- Seals the rear cover of an electronics housing to IP54, in air up to 50 °C.
- Datum: middle of the cover.
- Recess in the cover: 54.6 × 84.2 mm, 0.8 mm deep. It leads round the inside of pads of 2.5 mm radius at the four screws, (±25, ±39.8).
- Housing rim under it: outside 56.4 × 86 mm, wall 2.9 mm thick at its thinnest. At each screw it has a boss of 4.2 mm radius.
- Four pilots on the cover, about 3 mm wide, pass through the recess into the housing, one at each boss on the side toward the middle. At the recess floor they begin 4.36 mm from the screw's centre.
- The cover's edge and pads bear metal to metal on the rim.
- It is fitted to the cover on a bench, and the cover is then put on from behind with the drive lying down.
- Needed: 5,000 a year.

Since the cover bears on metal, the recess sets the squeeze: 1 mm sheet in 0.8 mm of depth is pressed by a fifth, whatever the screw torque. Soft NBR takes that without bending the cover.

The width follows from the rim. Its thinnest wall is 2.9 mm, the cover's own edge takes 0.9 mm and I leave 0.15 mm of play, so 1.85 mm remains. Wider rubber would hang into the housing and seal nothing.

At the corners the strip is narrower. At the full 1.85 mm its inner edge would run 4.5 mm from the screw's centre, hang 0.3 mm past the boss and overlap the cover's pilot by 0.14 mm. So I keep that edge 4.1 mm from the screw's centre: the strip is 1.45 mm wide there, spreads to 1.8 mm when pressed, and fits between pad and pilot.

At the corners the strip runs inside the screws, so water that creeps down a screw hole stays outside the seal. A strip this thin would drop out while the cover is held upright, so the sheet is self-adhesive on one side. The outline is flat and closed, and a steel-rule die cuts it in one stroke.

The part in CadQuery (millimetres):

```python
"""Cover gasket."""

import math
import cadquery as cq

COVER_W = 56.4
COVER_H = 86
COVER_SCREW = (25, 39.8)
GASKET_T = 1
RIM = 0.9
CAP_GASKET_W = 1.85
GASKET_PLAY = 0.15
CORNER_GASKET_W = 1.45  # at the screws, between the cover's pad and its pilot


def cornered(width, height, screw, radius, blend, thickness):
    """The outline less a round boss at each screw, blended in."""
    x, y = width / 2, height / 2
    sx, sy = screw
    # where the boss meets the top and the side, and the middle of its arc
    top_x = sx - math.sqrt(radius**2 - (y - sy) ** 2)
    side_y = sy - math.sqrt(radius**2 - (x - sx) ** 2)
    mx, my = sx - radius / math.sqrt(2), sy - radius / math.sqrt(2)
    return (
        cq.Workplane("XY")
        .moveTo(top_x, y)
        .threePointArc((mx, my), (x, side_y))
        .lineTo(x, -side_y)
        .threePointArc((mx, -my), (top_x, -y))
        .lineTo(-top_x, -y)
        .threePointArc((-mx, -my), (-x, -side_y))
        .lineTo(-x, side_y)
        .threePointArc((-mx, my), (-top_x, y))
        .close()
        .extrude(thickness)
        .edges("|Z")
        .fillet(blend)
    )


def gasket(width, height, screw, pad, thickness):
    """A flat gasket inside the rim of a cover, led round the inside of its screws."""
    outer, inner = GASKET_PLAY, GASKET_PLAY + CAP_GASKET_W
    body = cornered(width - 2 * (RIM + outer), height - 2 * (RIM + outer), screw, pad + outer, 0.5, thickness)
    opening = cornered(
        width - 2 * (RIM + inner), height - 2 * (RIM + inner), screw, pad + outer + CORNER_GASKET_W, 0.5, thickness
    )
    return body.cut(opening)


COVER_SEAL = (COVER_W, COVER_H, COVER_SCREW, 2.5)

result = gasket(*COVER_SEAL, GASKET_T)
```
